- Left half of the wall round a grinding chamber; 30 a year. It holds back water, slurry and broken wheel segments leaving at 47 m/s.
- Datum: index axis on the base; y rearward, z up.
- Stands on the floor at z = 3. Outer face: (0, 503), (−520, 503), (−520, −150), (−250, −503), (0, −503). The right half joins at x = 0.
- Covers: hood at z = 462 from y = −257 to 60, lid at 463.9 from y = 40 to 283, roof at 462 behind it. Hood and roof each have an ear folded down outside this wall, from y = −80 to 20 and from 470 to 496, held at its middle by an M4 screw at z = 450.
- In front of the hood, wafers are carried in at z = 326, to a chuck whose face is at 280.
- A wheel of 302 mm diameter, axis (−234, 283), is changed through this wall. Its hatch is 360 × 152.5 mm, lower edge at z = 295.5.
- A gauge sits inside at y = 55, z = 320; its 15.6 mm gland passes through, between two M5 screws at y = 40 and 70.
- Exhaust mouth: 100 mm diameter at x = 0, z = 345, rear. Four M6 screws hold its flange, at 45° on a 136 mm circle; two are in this half.
- An arm drive of 160 mm diameter stands at (−540, −270).

One sheet of 1.9 mm 304 stainless, cut by laser and folded at three corners, makes the whole half. Upright seams are then left only at the middle of front and rear, where the halves are welded. Whether 1.9 mm stops a broken segment is to be tested.

The wall reaches z = 462 under hood and roof. In front it drops to z = 320: still 40 mm above the chuck, to catch what this throws off, and 6 mm below a passing wafer. Between hood and roof the edge rises by another 1.9 mm to meet the lid, which overlaps the hood. The slanted front corner leaves about 9 mm to the arm drive.

The hatch opening is 362 × 155 mm, so the 302 mm wheel passes, with room left for a seal at the edge. A 16 mm hole takes the gauge's gland, and a half-round of 50 mm radius at the rear edge is this half's share of the exhaust mouth. Tapped M4 holes near the top edge hold hood and roof.

The model, in OpenSCAD:

```openscad
// Chamber wall left.

$fn = 96;
eps = 0.01;

SHEET = 1.9;  // cover sheet and its inside bend radius
BEND = 1.9;
EXHAUST_D = 110;
BED_Z = 640;
WORK_Z = 920;
CHUCK_R = 270;
CHUCK_ANGLE = 30;  // station of the right half, which is mirrored at the end
WHEEL_OFFSET = 148;
M4_TAP = 4;
M5_CLEAR = 5.5;
M6_CLEAR = 6.6;

WORK = WORK_Z - BED_Z;
STATION_Y = CHUCK_R * sin(CHUCK_ANGLE);
HEAD_Y = STATION_Y + WHEEL_OFFSET;
DUCT_Z = 345;
PAN_X = 520;
PAN_Y = 503;
PAN_NOSE = 250;
PAN_KNEE = -150;
PAN_T = 3.04;
PAN_RIM = WORK + 40;  // the rim round the loading station catches what its chuck throws off
LID_Z = 462;
LID_FRONT = 40;
LID_LAP = 20;
HOOD_FRONT = -257;
PAN_HALF = [[PAN_NOSE, -PAN_Y], [PAN_X, PAN_KNEE], [PAN_X, PAN_Y]];
HATCH_Y = HEAD_Y;
HATCH_W = 360;
HATCH_Z = [WORK + 15, LID_Z - 14];
HATCH_H = HATCH_Z[1] - HATCH_Z[0];
GAUGE_Y = STATION_Y - 80;
GAUGE_Z = WORK + 40;
GAUGE_GLAND = 16;
DUCT_SCREWS_D = 136;
HOOD_EAR = [-80, 20];  // folded down over the walls, from y to y
ROOF_EAR = [470, 496];

function middle(span) = (span[0] + span[1]) / 2;

// The section of the bent sheet, open at x = 0.
module folded() {
    corners = concat([[-20, -PAN_Y]], PAN_HALF, [[-20, PAN_Y]]);
    intersection() {
        difference() {
            offset(r = BEND + SHEET) offset(delta = -BEND - SHEET) polygon(corners);
            offset(r = BEND) offset(delta = -BEND - SHEET) polygon(corners);
        }
        translate([0, -PAN_Y - 1]) square([PAN_X + 1, 2 * PAN_Y + 2]);
    }
}

// Cuts a sketch in (y, z) through the side.
module through_side() {
    translate([PAN_X - SHEET - eps, 0, 0])
        rotate([90, 0, 90])
            linear_extrude(SHEET + 2 * eps) children();
}

// Cuts a sketch in (x, z) through the back.
module through_back() {
    translate([0, PAN_Y + eps, 0])
        rotate([90, 0, 0])
            linear_extrude(SHEET + 2 * eps) children();
}

// Lower in front, where the arms pass.
module front_cut() {
    nose = PAN_HALF[0];
    knee = PAN_HALF[1];
    run = knee - nose;
    edge = nose + run * ((HOOD_FRONT - nose[1]) / run[1]);
    inward = [-run[1], run[0]] / norm(run);
    translate([0, 0, PAN_RIM])
        linear_extrude(LID_Z - PAN_RIM + eps)
            polygon([
                [-eps, -PAN_Y - eps],
                [PAN_X, -PAN_Y - eps],
                edge - 20 * inward,
                edge + 20 * inward,
                [-eps, HOOD_FRONT]
            ]);
}

module chamber_wall_right() {
    difference() {
        union() {
            translate([0, 0, PAN_T]) linear_extrude(LID_Z - PAN_T) folded();

            // up to the lid, between hood and roof
            lid_y = [LID_FRONT + LID_LAP + 0.5, HEAD_Y - 0.5];
            translate([0, 0, LID_Z - eps])
                linear_extrude(SHEET + eps)
                    intersection() {
                        folded();
                        translate([PAN_X - 10, lid_y[0]]) square([20, lid_y[1] - lid_y[0]]);
                    }
        }

        front_cut();

        // hatch
        through_side()
            translate([HATCH_Y, middle(HATCH_Z)])
                offset(r = 6) square([HATCH_W + 2 - 12, HATCH_H + 2 - 12], center = true);

        // exhaust
        through_back() translate([0, DUCT_Z]) circle(d = EXHAUST_D - 10);

        // room for the bend of an ear
        through_side()
            for (ear = [HOOD_EAR, ROOF_EAR])
                translate([ear[0] - 1, LID_Z - 2.5]) square([ear[1] - ear[0] + 2, 2.5 + eps]);

        // gauge: screws and gland
        through_side() {
            for (y = [-15, 15])
                translate([GAUGE_Y + y, GAUGE_Z]) circle(d = M5_CLEAR);
            translate([GAUGE_Y, GAUGE_Z]) circle(d = GAUGE_GLAND);
        }

        // duct screws
        through_back()
            for (angle = [-45, 45])
                translate([0, DUCT_Z] + DUCT_SCREWS_D / 2 * [cos(angle), sin(angle)])
                    circle(d = M6_CLEAR);

        // hood and roof screws
        through_side()
            for (ear = [HOOD_EAR, ROOF_EAR])
                translate([middle(ear), LID_Z - 12]) circle(d = M4_TAP);
    }
}

mirror([1, 0, 0]) chamber_wall_right();
```
